A welding arm's forearm turns about its own length and holds the tilting wrist. From the wrist's centre, the turning reducer's output face is 706 mm back: 116 mm across, eight M5 screws on a 100 mm circle, an 8 mm pin at 50 mm radius, and a 72 x 10 mm shaft seal. Cables enter there through a 26 mm tube.

The wrist is 86 mm wide. On one side its reducer needs a 74 mm pilot, with the seat 56 mm from mid-plane and eight M3 screws on 82 mm; on the other runs a 72 x 9 mm bearing. Two motors, 40 mm square and 100 mm long, drive the wrist by 9 mm belts, 675 and 585 mm long, on 22-tooth, 3 mm pitch pulleys. Each motor sits on a 75 x 44 x 4 mm plate, held by three M4 screws in slots that let its belt be tensioned; two more M4 screws hold a cover over each belt. The tool's 6 kg acts 0.31 m beyond the wrist, whose mass is 4 kg; peak twist is 100 N m. 100 a year, amid spatter.

One body has to be tube, motor housing and fork at once, and another joint must lift it. I sand-cast it in A356: at 100 a year a pattern pays, and one core forms the bore, the motor bays and the fork's inner faces. Outer faces have 1.5° of draft.

Both motors lie across the arm, each facing its own fork beam, 48 mm apart along it, which leaves 8 mm between their frames. Each belt runs in a pocket milled 22 mm deep into the beam's outer side.

The fork is 90 mm wide inside, 2 mm clear of the wrist each side. Reducer pilot and bearing seat are bored in the cheeks; the bearing seat is 72.03 mm, with room for retaining compound.

The slimmest part of the tube is 106 mm outside and 86 mm inside. Static bending there is about 94 N m, or 1.4 MPa, so strength does not set the 10 mm wall; it lets metal feed the tube from both ends. The root's 116 mm recess, 4 mm deep, centres the arm on its reducer.

CAD program (FreeCAD, mm):

```python
"""Forearm."""

import math
import FreeCAD as App
import Part
from FreeCAD import Vector

FOREARM = 1000
DRAFT = 1.5
SPIGOT = 4
ELBOW_FRONT = 200
GEAR_CASE_L = 92
FOREARM_ROOT = ELBOW_FRONT + GEAR_CASE_L + 2 - FOREARM
TRUNK_ROWS = [(-716, -66, 66, -66, 66, 2, 0), (-680, -66, 66, -66, 66, 2, 0), (-610, -61, 61, -61, 61, 2, 0), (-520, -53, 53, -53, 53, 2, 0), (-440, -54, 52, -53, 53, 2, 0),
              (-380, -66, 51, -61, 60, 2.6, 0), (-330, -89, 44, -68, 68, 4, 0), (-290, -95, 20, -68, 68, 4, 0), (-255, -95, -12, -68, 68, 4, 0), (-212, -92, -26, -66, 66, 4, 0)]
BORE_ROWS = [(-740, -33, 33, -33, 33, 2, 0), (-680, -33, 33, -33, 33, 2, 0), (-630, -51, 51, -51, 51, 2, 0), (-520, -43, 43, -43, 43, 2, 0), (-440, -44, 42, -42, 42, 2, 0),
             (-385, -44, 40, -40, 40, 2, 0), (-335, -22, 30, -32, 32, 2.4, 0), (-190, -18, 30, -30, 30, 2.4, 0)]
NEAR_BEAM_ROWS = [(-425, -32, 14, 10, 42, 3, 26), (-375, -68, 18, 24, 76, 3, 50), (-325, -93, 6, 40, 95, 4, 70), (-270, -98, -12, 46, 96, 4, 72), (-200, -93, -15, 46, 96, 4, 72),
                  (-140, -85, -4, 46, 96, 4, 72), (-85, -72, 14, 46, 96, 4, 72), (-45, -61, 38, 46, 96, 4, 72), (56, -56, 56, 46, 96, 4, 72)]
FAR_BEAM_ROWS = [(-425, -20, 24, -42, -10, 3, -26), (-378, -52, 40, -76, -24, 3, -50), (-330, -86, 36, -95, -40, 4, -70), (-285, -97, 0, -96, -46, 4, -72), (-232, -96, -22, -96, -46, 4, -72),
                 (-188, -69, -22, -96, -46, 4, -72), (-135, -54, -10, -96, -46, 4, -72), (-85, -46, 10, -96, -46, 4, -72), (-45, -47, 34, -96, -46, 4, -72), (48, -48, 48, -96, -46, 4, -72)]
FORK_IN = 45
BELT_FLOOR = 60
BELT_FACE = 82
BELT_COVER_FROM = -375
BELT_COVER_POSTS = (-190, -75)
J5_MOTOR, J6_MOTOR = (-300, -56), (-252, -60)
MOTOR_PLATE_SCREWS = [(-30, -13), (-30, 13), (30, 0)]
WRIST_HALF = 43
FORK_BEARING = (55, 72, 9)
J4_REDUCER = {"out_d": 116, "out_screws": (100, 8, 5)}
J5_REDUCER = {"d": 90, "pilot": 74, "case_screws": (82, 8, 3), "face": -15}
JOINT_DOWEL, DOWEL_IN = (8, 24), 10
ZERO_HOLE = (4, 6)  # one on each side of a joint; at its zero a gauge fits pins in both
BOND = 0.03
PITCH = {3: 0.5, 4: 0.7, 5: 0.8, 6: 1, 8: 1.25, 10: 1.5, 12: 1.75, 16: 2, 20: 2.5}
XN = Vector(-1, 0, 0)
YP = Vector(0, 1, 0)
ZP = Vector(0, 0, 1)
ZN = Vector(0, 0, -1)


def ring(d, count):
    """Points on a bolt circle; they straddle the x axis."""
    return [(d / 2 * math.cos(a), d / 2 * math.sin(a)) for a in (math.radians(180 / count + k * 360 / count) for k in range(count))]


def both(size, middle=0):
    return middle - size / 2, middle + size / 2


def wrap(circles, grow=0):
    """The face inside a band drawn round circles (x, y, radius), listed anticlockwise."""
    circles = [(Vector(x, y, 0), r + grow) for x, y, r in circles]
    pairs = list(zip(circles, circles[1:] + circles[:1]))
    normals = [math.atan2((q - p).y, (q - p).x) - math.acos((r - s) / (q - p).Length) for (p, r), (q, s) in pairs]
    edges = []
    for ((p, r), (q, s)), come, go in zip(pairs, normals[-1:] + normals[:-1], normals):
        first, middle, last = [Vector(math.cos(a), math.sin(a), 0) for a in (come, come + (go - come) % math.tau / 2, go)]
        edges.append(Part.Arc(p + first * r, p + middle * r, p + last * r).toShape())
        edges.append(Part.LineSegment(p + last * r, q + last * s).toShape())
    return Part.Face(Part.Wire(edges))


def pad(face, span):
    """Extrudes a face drawn on XY between two heights."""
    return face.translated(Vector(0, 0, min(span))).extrude(Vector(0, 0, abs(span[1] - span[0])))


def block(x, y, z, r=0):
    height = abs(z[1] - z[0])
    box = Part.makeBox(x[1] - x[0], y[1] - y[0], height, Vector(x[0], y[0], min(z)))
    if r:
        box = box.makeFillet(r, [e for e in box.Edges if e.BoundBox.ZLength > height / 2])
    return box


def holes(part, way, points, d, depth):
    """Holes into a face that looks along way."""
    return part.cut([Part.makeCylinder(d / 2, depth, Vector(*p) - way * depth, way) for p in points])


def blind_taps(part, way, points, size, depth):
    """Tapped holes, drilled three pitches deeper than the thread."""
    part = holes(part, way, points, size, depth)
    return holes(part, way, points, size - PITCH[size], depth + 3 * PITCH[size])


def blind_reams(part, way, points, d, depth):
    """Dowel holes, drilled 1 deeper than they are reamed."""
    part = holes(part, way, points, d, depth)
    return holes(part, way, points, d - 0.2, depth + 1)


def drilling(at, way, d, depth):
    """A blind hole with the drill's point; the tool starts 1 outside the face."""
    at, inward = Vector(*at), way * -1
    shank = Part.makeCylinder(d / 2, depth + 1, at + way, inward)
    return shank.fuse(Part.makeCone(d / 2, 0, 0.3 * d, at + inward * depth, inward))


def on_z(points, z):
    return [(x, y, z) for x, y in points]


def on_x(points, x):
    return [(x, y, z) for y, z in points]


def about(centre, points):
    return [(centre[0] + u, centre[1] + v) for u, v in points]


def spline(points, start, end):
    """A smooth cubic through points at parameters 0, 1, 2..., with start and end as its end derivatives."""
    n = len(points) - 1
    steps = [(start, 0)]
    for before, after in zip(points, points[2:]):
        g, w = steps[-1]
        w = 1 / (4 - w)
        steps.append((((after - before) * 3 - g) * w, w))
    slopes = [end]
    for g, w in steps[::-1]:
        slopes.append(g - slopes[-1] * w)
    slopes = slopes[::-1]
    poles = [points[0], points[0] + start * (1 / 3)]
    for k in range(1, n):
        poles.append(points[k] * 2 - points[k + 1] + (slopes[k] * 2 + slopes[k + 1]) * (1 / 3))
    poles += [points[n] - end * (1 / 3), points[n]]
    curve = Part.BSplineCurve()
    curve.buildFromPolesMultsKnots(poles, [4] + [1] * (n - 1) + [4], [float(k) for k in range(n + 1)], False, 3)
    return curve.toShape()


def station(x, y0, y1, z0, z1, n, mid, slope):
    """The outline across X at x: y0 to y1 wide at height mid, z0 to z1 high. n: 2 an ellipse, 3 full, 6 nearly square; (above, below). Both halves lean in from mid by slope, the draft."""
    y, half, edges = (y0 + y1) / 2, (y1 - y0) / 2, []
    for high, power in zip((z1 - mid, z0 - mid), n):
        lean = min(slope * abs(high), 0.6 * half)
        turns = [k * math.pi / 400 for k in range(401)]
        rise = [abs(math.sin(t)) ** (2 / power) if 0 < k < 400 else 0 for k, t in enumerate(turns)]
        fine = [Vector(x, y + (half - lean * r) * math.copysign(abs(math.cos(t)) ** (2 / power), math.cos(t)), mid + high * r) for t, r in zip(turns, rise)]
        run = [0]
        for a, b in zip(fine, fine[1:]):
            run.append(run[-1] + (b - a).Length)
        points, i = [fine[0]], 0
        for k in range(1, 12):
            s = run[-1] * k / 12
            while run[i + 1] <= s:
                i += 1
            points.append(fine[i] + (fine[i + 1] - fine[i]) * ((s - run[i]) / (run[i + 1] - run[i])))
        points.append(fine[-1])
        start, end = [Vector(0, -lean, way * high).normalize() * (run[-1] / 12) for way in (1, -1)]
        edges.append(spline(points, start, end))
    return Part.Wire(edges)


def rounded(s, depth, how):
    """Rows that close the end s over depth: a barrel about "z" (which narrows at its tip, for draft), or "flat" with an edge of that radius."""
    x, y0, y1, z0, z1, n, mid = s
    y, out = (y0 + y1) / 2, []
    for f in (0.12, 0.2, 0.3, 0.4, 0.5, 0.6, 0.7, 0.8, 0.87, 0.93, 0.97, 0.99, 1):
        fy, fz = {"z": (f, 1 - (1 - f) ** 4 * 1.3), "flat": (1, 1)}[how]
        edge = abs(depth) * (1 - f) * (how == "flat")
        out.append((x + depth * (1 - math.sqrt(1 - f * f)), y + (y0 - y) * fy + edge, y + (y1 - y) * fy - edge, mid + (z0 - mid) * fz + edge, mid + (z1 - mid) * fz - edge, n, mid))
    return out


def even(rows):
    """Rows at even steps, on curves that pass through the given ones and never overshoot them: a loft through uneven sections bulges."""
    flat = [(*r[:5], r[5], r[5], r[6]) for r in rows]
    steps = [math.hypot(b[0] - a[0], max(abs(v - u) for u, v in zip(a[1:5], b[1:5]))) for a, b in zip(flat, flat[1:])]
    rates = [[(v - u) / h for u, v in zip(a, b)] for a, b, h in zip(flat, flat[1:], steps)]
    slopes = [rates[0], *([2 * p * q / (p + q) if p * q > 0 else 0 for p, q in zip(a, b)] for a, b in zip(rates, rates[1:])), rates[-1]]
    out, count = [], min(max(round(sum(steps) / 15), 20), 40)
    for i in range(count):
        s, k = i * sum(steps) / (count - 1), 0
        while k < len(steps) - 1 and s > steps[k]:
            s, k = s - steps[k], k + 1
        t, h = s / steps[k], steps[k]
        r = [(1 + 2 * t) * (1 - t) ** 2 * a + t * (1 - t) ** 2 * h * p + t * t * (3 - 2 * t) * b + t * t * (t - 1) * h * q for a, b, p, q in zip(flat[k], flat[k + 1], slopes[k], slopes[k + 1])]
        out.append((*r[:5], (r[5], r[6]), r[7]))
    return out


def sculpted(rows, end=None):
    """A smooth solid along X through rows (x, y0, y1, z0, z1, n, mid). end: (depth, "z" or "flat") closes the far end; None cuts it square."""
    if end:
        rows = rows[:-1] + rounded(rows[-1], -end[0], end[1])[::-1]
    rows = even(rows)
    near = [(rows[max(k - 1, 0)], rows[min(k + 1, len(rows) - 1)]) for k in range(len(rows))]
    steep = [min(math.hypot(1, max(abs(b[1] - a[1]), abs(b[2] - a[2])) / (b[0] - a[0])), 4) for a, b in near]
    wires = [station(*r, math.tan(math.radians(DRAFT)) * s) for r, s in zip(rows, steep)]
    return Part.makeLoft(wires, True, False, False, 8)


def bolts(pattern):
    return ring(*pattern[:2])


def dowel_spot(r):
    return r["out_screws"][0] / 2, 0


J5_SEAT = WRIST_HALF - 2 - J5_REDUCER["face"]
BELT_SIDES = {1: (J5_MOTOR, J5_REDUCER["d"] / 2 + 0.5, J5_SEAT), -1: (J6_MOTOR, FORK_BEARING[1] / 2 + 1, BELT_FLOOR)}  # motor, radius of the room on J5, its floor
J4_SEAL = (30, 72, 10)
FOREARM_ZEROS = [((FOREARM_ROOT + 10, 0, -66), ZN), ((0, 51, FORK_IN + 5), YP)]


def fork_beam(side):
    rows = NEAR_BEAM_ROWS if side > 0 else FAR_BEAM_ROWS
    return sculpted(rows, end=(rows[-1][0], "z"))


def forearm_skin():
    skin = sculpted(TRUNK_ROWS, end=(10, "flat"))
    for side, (_, room, _) in BELT_SIDES.items():
        skin = skin.fuse(fork_beam(side))
        low = min(side * FORK_IN, side * (FORK_IN + 20))
        skin = skin.fuse(Part.makeCylinder(room + 5, 20, Vector(0, 0, low)))
    return skin.removeSplitter()


def forearm_room():
    """The bore for the harness, and a bay for each wrist motor."""
    bays = [block(both(46, x), both(46, y), (-side * 44, side * (BELT_FLOOR + 6)), 6) for side, ((x, y), _, _) in BELT_SIDES.items()]
    bays.append(block((J5_MOTOR[0], J6_MOTOR[0]), (J5_MOTOR[1] - 23, J6_MOTOR[1] + 23), both(88)))
    bays.append(block((-390, J6_MOTOR[0]), (-52, -35), both(40), 6))
    bays.append(block((-360, J6_MOTOR[0]), (-52, -35), (-38, 0), 6))
    room = bays[0]
    for bay in bays[1:]:
        room = room.fuse(bay)
    return sculpted(BORE_ROWS).fuse(room.removeSplitter())


def motor_plate_outline(grow=0):
    return wrap([(31, 0, 6), (15, 15, 7), (-31, 14, 7), (-31, -14, 7), (15, -15, 7)], grow)


def belt_pocket(side):
    """The three rooms that make up a belt pocket: round the motor plate, along the belt and round J5."""
    motor, room, floor = BELT_SIDES[side]
    span = (side * BELT_FLOOR, side * 100)
    plate = pad(motor_plate_outline(2).translated(Vector(*motor, 0)), span)
    belt = pad(wrap([(*motor, 14), (0, 0, 14)]), span)
    joint = Part.makeCylinder(room, 100 - floor, Vector(0, 0, min(side * floor, side * 100)))
    return plate.fuse(belt).fuse(joint).removeSplitter()


def cover_posts(side):
    x, y = BELT_SIDES[side][0]
    return [(post, post * y / x) for post in BELT_COVER_POSTS]


arm = forearm_skin().cut(forearm_room())
arm = arm.cut(block((-800, FOREARM_ROOT - SPIGOT), both(200), both(200)))
arm = holes(arm, XN, [(FOREARM_ROOT - SPIGOT, 0, 0)], J4_REDUCER["out_d"], SPIGOT)
arm = holes(arm, XN, [(FOREARM_ROOT, 0, 0)], J4_SEAL[1], J4_SEAL[2])
arm = blind_taps(arm, XN, on_x(bolts(J4_REDUCER["out_screws"]), FOREARM_ROOT), 5, 15)
arm = blind_reams(arm, XN, on_x([dowel_spot(J4_REDUCER)], FOREARM_ROOT), JOINT_DOWEL[0], JOINT_DOWEL[1] - DOWEL_IN + 1)
for at, way in FOREARM_ZEROS:
    arm = arm.cut(drilling(at, way, *ZERO_HOLE))
for side, (motor, _, _) in BELT_SIDES.items():
    arm = arm.cut(block((BELT_COVER_FROM, 100), both(300), (side * BELT_FACE, side * 120)))
    arm = arm.cut(belt_pocket(side))
    arm = blind_taps(arm, Vector(0, 0, side), on_z(about(motor, MOTOR_PLATE_SCREWS) + cover_posts(side), side * BELT_FLOOR), 4, 9.5)
arm = holes(arm, ZP, [(0, 0, J5_SEAT)], J5_REDUCER["pilot"], J5_SEAT - FORK_IN)
arm = holes(arm, ZP, on_z(bolts(J5_REDUCER["case_screws"]), J5_SEAT), 3, J5_SEAT - FORK_IN)
arm = holes(arm, ZN, [(0, 0, -BELT_FLOOR)], FORK_BEARING[1] + BOND, BELT_FLOOR - FORK_IN - 2)
arm = holes(arm, ZN, [(0, 0, -BELT_FLOOR)], FORK_BEARING[1] - 4, BELT_FLOOR - FORK_IN)

result = arm.removeSplitter()
Part.show(result)
```
